In a warehouse robot, a rocking wheel carrier turns on a 20 mm pin held at both ends; this part holds the pin's outer end. Measured from the pin's axis, the steel floor plate's top lies 50 mm below and the lift's base 131 mm above, and the part's inner face stands 103 mm from the chassis side plate. A 5 mm cross plate from that side plate arrives above the pin, centred on it, with an ear 12 mm high whose top is 123 mm above the axis. A locking plate for the pin sits on the outer face with two M6 screws, 32 mm apart and 17 mm above the axis. The pin pushes up with 2 kN at most. 400 are needed a year.

The post must carry 2 kN from the pin into the chassis and stay in line with the side plate. A flat plate does that, laser-cut from 8 mm S235 and welded in. The pin then presses on its hole with 2000 / (20 × 8) = 12.5 MPa.

The plate is 60 mm wide, which leaves 20 mm of steel on each side of the pin and 11 mm beside the M6 threads. It ends 123 mm above the axis, level with the cross plate and 8 mm under the lift's base. A 30 mm tab at the foot drops into the floor plate. A notch, open at the top, receives the cross plate's ear from above, so the parts locate one another before welding. Welding still moves them a little, so the pin's hole is reamed afterwards, in line with the one in the side plate. A hole lasered at the full 20 mm would leave the reamer nothing to cut, so the laser cuts it at 19 mm, which leaves 0.5 mm all round. That is too much for a reamer alone, and a reamer follows the hole that it finds. A core drill, guided in a jig, therefore opens both holes to 19.7 mm first, and the reamer takes the last 0.3 mm. The side plate's designer is asked to draw its hole at 19 mm too.

The model, in OpenSCAD:

```openscad
// Pivot post. y is the height above the ground, with the pin's axis at x = 0, y = 75.

$fn = 96;

CLEARANCE = 20;
PLATE_T = 5;
HEAVY_T = 8;
TAB = 4;
TAB_L = 30;
EAR_H = 12;
TAB_PLAY = 0.2;
BASE_TOP = CLEARANCE + PLATE_T;
DECK_Z = 206;
RAIL_Z = DECK_Z - HEAVY_T;
POST_W = 60;
WHEEL_D = 150;
AXLE_Z = WHEEL_D / 2;
PIN_D = 20;
PIN_CUT_D = PIN_D - 1;  // as lasered; core-drilled to 19.7 and reamed to PIN_D after welding
KEEPER_SCREWS = [for (side = [-1, 1]) [side * 16, 17]];
EAR_Z = RAIL_Z - EAR_H / 2;

// Room for a tab of that size.
module slot(width, height) {
    square([width + 2 * TAB_PLAY, height + 2 * TAB_PLAY], center = true);
}

module post() {
    linear_extrude(HEAVY_T)
        difference() {
            union() {
                translate([-POST_W / 2, BASE_TOP])
                    square([POST_W, RAIL_Z - BASE_TOP]);
                translate([0, BASE_TOP])
                    square([TAB_L, 2 * TAB], center = true);
            }
            translate([0, EAR_Z])
                slot(PLATE_T, EAR_H);
            translate([0, AXLE_Z]) {
                circle(d = PIN_CUT_D);
                for (p = KEEPER_SCREWS)
                    translate(p)
                        circle(d = 6);
            }
        }
}

post();
```
